- Carries the front ends of three upper straightening rolls and hangs on two screw jacks, set separately.
- Datum: x from the block's middle; z from the side wall's lower edge.
- Wall: 40 mm thick, window 292 mm wide, floor at z 117, roof at 216.
- Bearings: 52 x 23 mm at x −82, 0, 82, z 153.8, entered from inside. Nothing outside retains them.
- Jacks: eyes 20 mm thick and 28 wide, 16 mm pins at x ±126, z 175. Each travels 3 mm down and 5 up, so the block tilts. These eyes alone locate the rolls endwise.
- Two 20 mm tie bars from the rear block meet the inner face at x ±41, z 190.
- Depth pointers sit outside, near x ±111, z 148.
- Load: 9 kN up at each bearing.
- Scale and oil. 120 a year.

The block is a beam: three bearings push up and two pins hold it down. At the middle that makes 13.5 × 126 − 9 × 82 = 963 N m. The section through the middle bore has 21.7 cm³, so it sees 44 MPa. C45 bar, 40 mm thick and 87 high, is milled and bored.

- **Height:** z 121 to 208, which stays inside the window over the whole travel. The bores leave 28 mm of metal above, where the load goes, and 7 below.
- **Bearings:** bored 24.2 mm deep from inside; a 46 mm lip holds them.
- **Tilt:** the exit pin's hole is a slot 17 mm long, and the ends are rounded to 200 mm with almost 0.6 mm of play at each, so the block can't jam.
- **Eyes:** pockets 20.2 mm wide leave 0.2 mm of end play. Their 9.9 mm cheeks bear 13500/(2 × 9.9 × 16) = 43 MPa.

Counterbored holes take M10 screws into the tie bars, and four M4 threads hold the pointers. Seats stay unpainted.

The model, in build123d:

```python
"""Front roll block."""

from math import acos, sin, tan
from build123d import *

SLIP = 0.02  # half of it widens the bearing seats
STRIP_T = 0.8
HEAD_L = 520
MID_U = HEAD_L / 2
FRAME_IN = 295
FRAME_T = 40
FRAME_OUT, FRAME_Y = FRAME_IN + FRAME_T, FRAME_IN + FRAME_T / 2
ROLL_D = 76
ROLL_PITCH = 82
UPPER_BEARING = (25, 52, 23, 31, 46)
SPHERICAL_Y = FRAME_IN + 1
END_FLOAT = 0.2
LOWER_W = 77
UPPER_W = LOWER_W + ROLL_D + STRIP_T
UPPER_U = [MID_U + k * ROLL_PITCH for k in (-1, 0, 1)]
WINDOW_HALF = 146
BLOCK_W0 = 121
BLOCK_W1 = 208
BLOCK_TIES = [(u, 190) for u in (-ROLL_PITCH / 2, ROLL_PITCH / 2)]
WORM_U = 175
WORM_MODULE = 2
WORM_PITCH_D = 32
WHEEL_TEETH = 25
WORM_CENTRES = (WORM_PITCH_D + WORM_MODULE * WHEEL_TEETH) / 2
JACK_U = WORM_U - WORM_CENTRES
JACK_PIN_W = 175
JACK_PIN_D = 16
PIN_SLOT = 17
EYE_T = 20
EYE_ROOM, EYE_CORNER, EYE_FLOOR = 36, 6, JACK_PIN_W - 19
FRONT_EYE_GAP = EYE_T + 0.2
SCALE_U = 135
SCALE_W = 148
SCALE_GAP = 1.6
SCALE_PITCH = 1
VERNIER_HOLES = [(13, w) for w in (-10, 10)]
CUT = Mode.SUBTRACT
RIGHT = (1, 0, 0)
BACK = (0, 1, 0)
FRONT = (0, -1, 0)
SIDES = (-1, 1)


def point(frame, x=0, y=0, z=0):
    return tuple((frame * Pos(x, y, z)).position)


def facing(way, x=0, y=0, z=0):
    """A place whose z axis points along way."""
    return Location(Plane((x, y, z), x_dir=BACK if way[0] else RIGHT, z_dir=way))


def contour(*corners, mode=Mode.ADD):
    """Sketches a closed outline; a corner's third value is its radius."""
    runs = []
    for before, here, after in zip(corners[-1:] + corners[:-1], corners, corners[1:] + corners[:1]):
        p = Vector(here[:2])
        if len(here) == 2:
            runs.append([p])
            continue
        a, b = (Vector(before[:2]) - p).normalized(), (Vector(after[:2]) - p).normalized()
        half, r = acos(a.dot(b)) / 2, here[2]
        runs.append([p + a * r / tan(half), p + (a + b).normalized() * (r / sin(half) - r), p + b * r / tan(half)])
    edges = []
    for run, following in zip(runs, runs[1:] + runs[:1]):
        if len(run) == 3:
            edges.append(Edge.make_three_point_arc(*run))
        if (run[-1] - following[0]).length > 1e-6:
            edges.append(Edge.make_line(run[-1], following[0]))
    add(Face(Wire(edges)), mode=mode)


def bosses(d, places, way, length, mode=Mode.ADD):
    with Locations(*[facing(way, *p) for p in places]):
        Cylinder(d / 2, length, align=(Align.CENTER, Align.CENTER, Align.MIN), mode=mode)


def drill(d, places, way, depth):
    bosses(d, places, way, depth, CUT)


def pierce(d, places):
    """Round holes in a sketch."""
    with Locations(*places):
        Circle(d / 2, mode=CUT)


SCALE_ENDS = [facing(FRONT, u, -FRAME_OUT, SCALE_W) * Rot(0, 0, a) for u, a in ((SCALE_U, 0), (HEAD_L - SCALE_U, 180))]  # in the head, x toward its middle
VERNIERS = [Pos(0, 0, -SCALE_PITCH / 2) * end * Pos(SCALE_GAP / 2, 0) for end in SCALE_ENDS]


def spherical_seat(bearing):
    """H7: the outer ring slips in."""
    _, outside, width, _, lip = bearing
    return outside + SLIP / 2, SPHERICAL_Y + width + END_FLOAT - FRAME_IN, lip


UPPER_SEAT = spherical_seat(UPPER_BEARING)


def bearing_seats(seat, places, side):
    """Bores from the inner face of a wall about y = 0. A lip at the outer face and the roll's shoulder shut each bearing in."""
    (bore, depth, lip), mouths, way = seat, [(u, -side * FRAME_T / 2, w) for u, w in places], (0, side, 0)
    drill(bore, mouths, way, depth)
    drill(lip, mouths, way, FRAME_T)


def counterbores(d, places, way, depth):
    """Through holes that sink the heads of cap screws."""
    clear, head = {10: (11, 17), 12: (13.5, 20)}[d]
    drill(clear, places, way, depth)
    drill(head, places, way, d + 1)


def roll_block(side, eye_gap):
    """Hangs on two jack screws; the exit pin has a slot, so that the block can tilt."""
    pin, outer, inward = MID_U - JACK_U, side * FRAME_T / 2, (0, -side, 0)
    end = [(WINDOW_HALF - 3, BLOCK_W0, 8), (WINDOW_HALF - 0.3, JACK_PIN_W, 200), (WINDOW_HALF - 2, BLOCK_W1)]
    with BuildPart() as bar:
        with BuildSketch(Plane.XZ):
            contour(*end, *[(-c[0], *c[1:]) for c in end[::-1]])
            pierce(JACK_PIN_D, [(-pin, JACK_PIN_W)])
            with Locations((pin, JACK_PIN_W)):
                SlotOverall(PIN_SLOT, JACK_PIN_D, mode=CUT)
        extrude(amount=FRAME_T / 2, both=True)
        with BuildSketch(Plane.XY.offset(EYE_FLOOR)), Locations(*[(s * WINDOW_HALF, 0) for s in SIDES]):
            RectangleRounded(2 * EYE_ROOM, eye_gap, EYE_CORNER)
        extrude(amount=BLOCK_W1 - EYE_FLOOR, mode=CUT)
        bearing_seats(UPPER_SEAT, [(u - MID_U, UPPER_W) for u in UPPER_U], side)
        counterbores(10, [(u, outer, w) for u, w in BLOCK_TIES], inward, FRAME_T)
    return bar.part


with BuildPart() as bar:
    add(roll_block(-1, FRONT_EYE_GAP))
    drill(4, [point(Pos(-MID_U, FRAME_Y) * plate, *hole) for plate in VERNIERS for hole in VERNIER_HOLES], BACK, 6.5)

result = bar.part
```
